This is the outer wall of the cover over a mulcher's cutter belt, on the machine's right flank.

Datum: the rear pulley's axis, and the line from it to the front pulley's axis, 349.5 mm away.
1. With their belt, the pulleys reach radii of 68 and 72 mm. A tensioner wheel reaches 90 mm below the line.
2. Two posts with M10 threads in their ends stand on the line at 175 and 257 mm. They carry the cover.
3. A rim of thin steel sheet is to be welded round the edge, on the inner side.
4. The belt and its bearings give off heat; air must pass near both pulleys.
5. The pulley rims run 4 mm behind this wall, so nothing may stand inward.
6. It meets brushwood and hosing, and is taken off for belt changes. 300 a year.

With only 4 mm to the pulleys, the wall has to be flat: no pressed ribs and no bent-in louvres. I cut it by laser from 1.5 mm DC01.

The outline is a long round-ended shape, 100 mm in radius about each pulley axis and 549.5 mm long overall. That radius leaves 10 mm beyond the tensioner wheel, enough for the rim's thickness and some room.

Air passes through round 4 mm holes, staggered at 6 mm pitch out to 81 mm from each axis. The 2 mm webs between them tie the centre to the edge. With the pulleys turning 4 mm behind, no opening may be wider than 4 mm (ISO 13857). A 44 mm hole at each axis with two rings of 11 mm slots would be quicker to cut, but the hole would admit several fingers and the slots a whole one. The 637 small holes round each axis open 8000 mm², against 7500 mm² for that pattern. Chaff clogs them sooner than it would slots, so they need hosing clear.

Two 11 mm holes take the post screws. The welded rim gives the thin sheet its stiffness.

CAD program (FreeCAD, mm):

```python
"""Guard face."""

import math
import FreeCAD as App
import Part
from FreeCAD import Vector

CLEAR = {5: 5.5, 6: 6.6, 8: 9, 10: 11, 12: 13.5}  # clearance holes, ISO 273
PIVOT = (531, 340)  # the rear pulley's axis in the machine's side view; ROTOR is the front one's
ROTOR = (857, 214)
SPAN = math.dist(PIVOT, ROTOR)
GUARD_R = 100
GUARD_T = 1.5
VENT_D, VENT_PITCH, VENT_R = 4, 6, 81  # so near the pulleys no opening may be wider than 4, ISO 13857
PILLARS = (175, 257)


def vent_spots():
    """Staggered holes about a pulley's axis, all within VENT_R."""
    steps = range(-2 * VENT_R // VENT_PITCH, 2 * VENT_R // VENT_PITCH + 1)
    spots = [(VENT_PITCH * (i + k / 2), VENT_PITCH * k * math.sqrt(3) / 2) for i in steps for k in steps]
    return [spot for spot in spots if math.hypot(*spot) + VENT_D / 2 <= VENT_R]


def hole(x, z, d):
    """The outline of a round hole in the side view."""
    return Part.Wire(Part.makeCircle(d / 2, Vector(x, 0, z), Vector(0, -1, 0)))


rear_low, rear_high = Vector(0, 0, -GUARD_R), Vector(0, 0, GUARD_R)
front_low, front_high = Vector(SPAN, 0, -GUARD_R), Vector(SPAN, 0, GUARD_R)
outline = Part.Wire([
    Part.LineSegment(rear_low, front_low).toShape(),
    Part.Arc(front_low, Vector(SPAN + GUARD_R, 0, 0), front_high).toShape(),
    Part.LineSegment(front_high, rear_high).toShape(),
    Part.Arc(rear_high, Vector(-GUARD_R, 0, 0), rear_low).toShape(),
])
vents = [hole(u + x, z, VENT_D) for u in (0, SPAN) for x, z in vent_spots()]
pillar_holes = [hole(u, 0, CLEAR[10]) for u in PILLARS]

profile = Part.makeFace([outline] + vents + pillar_holes, "Part::FaceMakerBullseye")
face = profile.extrude(Vector(0, -GUARD_T, 0))

result = face
Part.show(result)
```
